Each arm of a small robot swings on a 25 x 32 x 4 mm ball bearing round the horn of its drive, and one part has to hold drive and bearing to the trunk frame; with two to a robot, that is 80 a year, for dry rooms. The datum is the drive's axis on its outer face, with u toward its nose, v across and w outward: the drive has M2 holes at u = -12.5 and -20.5, and the frame has M2 inserts, level with that face, at (u, v) = (9, 18), (9, -18) and (-28, 0). A 16 mm horn turns in the middle, the bearing's outer ring lies at w = 2 to 6, and a hub already pressed into it enters from outside. The trunk's shell leaves 1.7 mm of height beyond a 36 mm hole, a turning skirt 36.6 mm inside surrounds the bearing, and the arm can bend the joint with 0.88 N m.

The bearing must stay true to the drive, so seat and screw holes belong in one piece, cut in one setting. I mill it from 6061-T6. A printed collar would be too soft, since the skirt leaves only a 1.5 mm wall between the 32 mm ring and a 35 mm outside.

The flange is 1.5 mm thick to pass under the shell, and all five screws are countersunk flush. The bend turns with the arm, and at worst one of the three frame screws holds against the line through the other two, 32.4 mm away, so 0.88 N m pulls with only 27 N there.

A 30.8 mm step touches the outer ring alone. The hub comes in from outside and leaves no room for a retaining ring, so the bore is 32.03 mm and the bearing is set in retaining compound. That costs service: one drive screw lies under the bearing, so drive and plate come off together.

The outline is the same on both sides of the u axis, so one part serves both arms.

The part in OpenSCAD (millimetres):

```openscad
// Shoulder plate.

$fn = 96;
eps = 0.01;

GAP = 0.8;
HORN_D = 16;
CASE_HOLES = [12.5, 20.5];
SHOULDER_BEARING = [25, 32, 4];
M2_CLEAR = 2.2;
FLAT_D = 3.5;
PLATE_T = 1.5;
SHOULDER_RING_AT = 2;
COLLAR_D = 35;
COLLAR_BORE = SHOULDER_BEARING[1] + 0.03;  // the outer ring is set in retaining compound, where the hub leaves it
COLLAR_STEP_D = 30.8;
SEAT_LEAD = 0.3;
SHOULDER_PLATE = [[18, 7, 6], [11.3, 22.5, 3], [-8, 16.5, 8], [-31.5, 3, 2.5]];  // half of it, in its servo's x and y
PLATE_HOLES = [[9, 18], [9, -18], [-28, 0]];
HORN_SLOT = HORN_D / 2 + GAP;  // half the opening that a horn turns in

// An outline of [x, y, radius] for y above 0, closed by its mirror image.
function both_sides(half) = concat(
    half,
    [for (i = [len(half) - 1 : -1 : 0]) [half[i][0], -half[i][1], half[i][2]]]
);

function heading(a, b) = atan2(b[1] - a[1], b[0] - a[0]);

// The points of a convex, counterclockwise outline with its corners rounded.
function rounded(corners, steps = 16) = [
    for (i = [0 : len(corners) - 1])
        let (
            n = len(corners),
            c = corners[i],
            r = c[2],
            along = heading(corners[(i + n - 1) % n], c),
            turn = (heading(c, corners[(i + 1) % n]) - along + 360) % 360,
            start = along - 90,
            middle = start + turn / 2,
            centre = [c[0], c[1]] - r / cos(turn / 2) * [cos(middle), sin(middle)]
        )
        for (k = [0 : steps])
            let (a = start + turn * k / steps)
            centre + r * [cos(a), sin(a)]
];

// A countersunk through hole, its head flush with the plate's top.
module countersunk_hole() {
    sink = (FLAT_D - M2_CLEAR) / 2;
    translate([0, 0, -eps])
        cylinder(h = PLATE_T + 2 * eps, d = M2_CLEAR);
    translate([0, 0, PLATE_T - sink])
        cylinder(h = sink + eps, r1 = M2_CLEAR / 2, r2 = FLAT_D / 2 + eps);
}

module plate() {
    difference() {
        linear_extrude(PLATE_T)
            polygon(rounded(both_sides(SHOULDER_PLATE)));
        translate([0, 0, -eps])
            cylinder(h = PLATE_T + 2 * eps, r = HORN_SLOT);
        for (at = PLATE_HOLES)
            translate(at) countersunk_hole();
        for (at = CASE_HOLES)
            translate([-at, 0]) countersunk_hole();
    }
}

module collar() {
    top = SHOULDER_RING_AT + SHOULDER_BEARING[2];
    r = COLLAR_BORE / 2;
    seat = [
        [COLLAR_STEP_D / 2, PLATE_T - eps],
        [COLLAR_STEP_D / 2, SHOULDER_RING_AT],
        [r, SHOULDER_RING_AT],
        [r, top - SEAT_LEAD],
        [r + SEAT_LEAD, top]
    ];
    rotate_extrude()
        polygon(concat(seat, [[COLLAR_D / 2, top], [COLLAR_D / 2, PLATE_T - eps]]));
}

union() {
    plate();
    collar();
}
```
